This pinion turns the ring that swaps finished gears for blanks in a hobbing machine. It hangs on a geared servo motor whose shaft points down. Depths are measured down from the gearbox's flange.

- Shaft: 22 mm across, 48 mm long, with a 6 mm key at 13.4 to 42.2 mm depth. A spigot round it reaches 10 mm down.
- Ring gear: module 3, 80 teeth, 20° pressure angle, at 27 to 50 mm depth. The axes are 150 mm apart.
- Torque at the pinion: 42 N m in steady running, 122 N m at peak, both ways, with a stop after each half turn of the ring.
- Speed: 120 rpm.
- It goes in together with the gearbox, through a hole of 80 mm.
- A skirt keeps most chips off the teeth.
- We need 60 a year.

Module and axis distance settle the teeth: 2 x 150 / 3 - 80 = 20, a ratio of 4:1. The tip diameter of 66 mm passes the 80 mm hole.

At peak torque a tooth carries 122 / 0.03 = 4.1 kN. Over the 21 mm that both gears share, that bends its root with about 4,100 / (21 x 3 x 0.32) = 200 MPa, again and again in both directions. So I take 16MnCr5, hobbed and case hardened, with the bore ground afterwards. Each tooth is 0.1 mm thinner than nominal, for backlash.

The teeth are 23 mm wide and end level with the shaft. Above them a hub, 44 mm across and 14 mm long, stops 1 mm short of the gearbox's spigot. Its M6 set screw presses on the key; without it the pinion could slide off the hanging shaft.

The keyway runs the full length and leaves about 12 mm of steel under the tooth roots.

The part in build123d (millimetres):

```python
"""Loader pinion. A set screw on its key keeps it on the gearbox's shaft.

z is the height above the machine's floor. The gearbox's flange lies at z = 1362, so a depth is 1362 - z.
"""

import math
from typing import NamedTuple
from build123d import *

RIGHT = (1, 0, 0)
REAR = (0, 1, 0)
UP = (0, 0, 1)
BOTH = (-1, 1)
CUT = Mode.SUBTRACT


def at(point, way=UP, x=None):
    """A place whose z runs along way."""
    return Plane(point, x or (REAR if way[0] in BOTH else RIGHT), way).location


def span(half, middle=0):
    return middle - half, middle + half


def mid(pair):
    return (pair[0] + pair[1]) / 2


def block(xs, ys, zs, mode=Mode.ADD, r=0, along=Axis.Z):
    """A box between two values on each axis, its edges along one axis rounded by r."""
    with BuildPart(mode=Mode.PRIVATE) as box:
        with Locations((mid(xs), mid(ys), mid(zs))):
            Box(*(abs(b - a) for a, b in (xs, ys, zs)))
        if r:
            fillet(box.edges().filter_by(along), r)
    add(box.part, mode=mode)


def bores(holes):
    """Several holes at once, each (place, diameter, length) along the z of its place."""
    add([Solid.make_cylinder(d / 2, length, Plane(place)) for place, d, length in holes], mode=CUT)


def turned(profile, place=Location(), mode=Mode.ADD):
    """An outline of (radius, z), revolved about the z of place."""
    with BuildSketch(Plane(place * Plane.XZ.location), mode=Mode.PRIVATE) as half:
        Polygon(*profile, align=None)
    revolve(half.sketch, Axis(place), mode=mode)


def steps(start, *lengths):
    """The outline of a stepped shaft or bore from z = start: (diameter, z of its end), ..."""
    ends = [start, *(z for d, z in lengths)]
    return [(0, start), *((d / 2, z) for (d, _), pair in zip(lengths, zip(ends, ends[1:])) for z in pair), (0, ends[-1])]


def hollow(outside, inside):
    """The outline of a sleeve, from those of a shaft and of its bore."""
    return outside[1:-1] + inside[-2:0:-1]


def prism(axis, extent, outline, mode=Mode.ADD):
    """An outline in the other two coordinates, extruded along "x", "y" or "z"."""
    plane, way = {"x": (Plane.YZ.offset(extent[0]), RIGHT), "y": (Plane.XZ.offset(-extent[0]), REAR), "z": (Plane.XY.offset(extent[0]), UP)}[axis]
    with BuildSketch(plane, mode=Mode.PRIVATE) as section:
        if isinstance(outline, list):
            Polygon(*outline, align=None)
        else:
            add(outline)
    extrude(section.sketch, extent[1] - extent[0], dir=way, mode=mode)


def gear(module, teeth, backlash, helix=0):
    """The outline of an involute gear of 20 degrees, with a tooth on +x."""
    m = module / math.cos(math.radians(helix))
    angle = math.atan(math.tan(math.radians(20)) * m / module)
    pitch, involute = m * teeth / 2, lambda a: math.tan(a) - a
    base, tip, root = pitch * math.cos(angle), pitch + module, pitch - 1.25 * module
    form = math.hypot(base, pitch * math.sin(angle) - module / math.sin(angle))  # the root fillet ends here
    half = lambda r: (math.pi * m / 2 - backlash) / (2 * pitch) + involute(angle) - involute(math.acos(base / r))
    foot = (math.pi * m / 4 - backlash / 2 + 0.57 * module) / pitch
    spot = lambda r, k, off: Vector(r * math.cos(a := 2 * math.pi * k / teeth + off), r * math.sin(a))
    edges = []
    for k in range(teeth):
        for side in BOTH:
            edges.append(Edge.make_three_point_arc(*(spot(r, k, side * half(r)) for r in (form, (form + tip) / 2, tip))))
            edges.append(Edge.make_three_point_arc(spot(root, k, side * foot), spot(0.74 * root + 0.26 * form, k, side * (0.3 * foot + 0.7 * half(form))), spot(form, k, side * half(form))))
        edges += [Edge.make_three_point_arc(*(spot(tip, k, side * half(tip)) for side in (-1, 0, 1))), Edge.make_line(spot(root, k, foot), spot(root, k + 1, -foot))]
    return Face(Wire(edges))


class Drilling(NamedTuple):
    start: tuple
    way: tuple  # into the piece
    d: float
    depth: float
    mouth: tuple = ()  # its thread

    def place(self):
        return at(self.start, tuple(-v for v in self.way))


def drill(drillings):
    bores([(at(hole.start, hole.way), hole.d, hole.depth) for hole in drillings])
    if any(hole.mouth for hole in drillings):
        bores([(at(hole.start, hole.way), *hole.mouth[::2]) for hole in drillings if hole.mouth])


class Motor(NamedTuple):
    square: float
    circle: float
    screw: int
    spigot: float
    spigot_high: float
    flange: float
    shaft: float
    shaft_long: float
    long: float
    key: float
    centre: float  # thread in the shaft's end


NECK_TOP = 1335
RING_MODULE = 3
PINION_TEETH = 20
RING_BACKLASH = 0.1
RING_GEAR_Z = (1312, NECK_TOP)
GEAR_MOTOR = Motor(90, 100, 6, 80, 10, 8, 22, 48, 277, 6, 8)
PINION_Z = (RING_GEAR_Z[0] + 2, RING_GEAR_Z[1] + 2)
PINION_HUB = (44, 1351)
PINION_SCREW = Drilling((0, -PINION_HUB[0] / 2, mid((PINION_Z[1], PINION_HUB[1]))), REAR, 5, 10, (6, 1, 10))


def cut_teeth(zs, outline):
    """Takes away what lies outside a gear's outline."""
    prism("z", zs, Face(Wire.make_circle(outline.bounding_box().size.X), [outline.outer_wire()]), CUT)


def loader_pinion_blank():
    return hollow(steps(PINION_Z[0], (RING_MODULE * (PINION_TEETH + 2), PINION_Z[1]), PINION_HUB), steps(PINION_Z[0], (GEAR_MOTOR.shaft, PINION_HUB[1])))


with BuildPart() as pinion:
    turned(loader_pinion_blank())
    cut_teeth(PINION_Z, Rot(0, 0, 180 / PINION_TEETH) * gear(RING_MODULE, PINION_TEETH, RING_BACKLASH))
    block(span(GEAR_MOTOR.key / 2), (-GEAR_MOTOR.shaft / 2 - 2.8, 0), (PINION_Z[0], PINION_HUB[1]), CUT)  # keyway DIN 6885
    drill([PINION_SCREW])

result = pinion.part
```
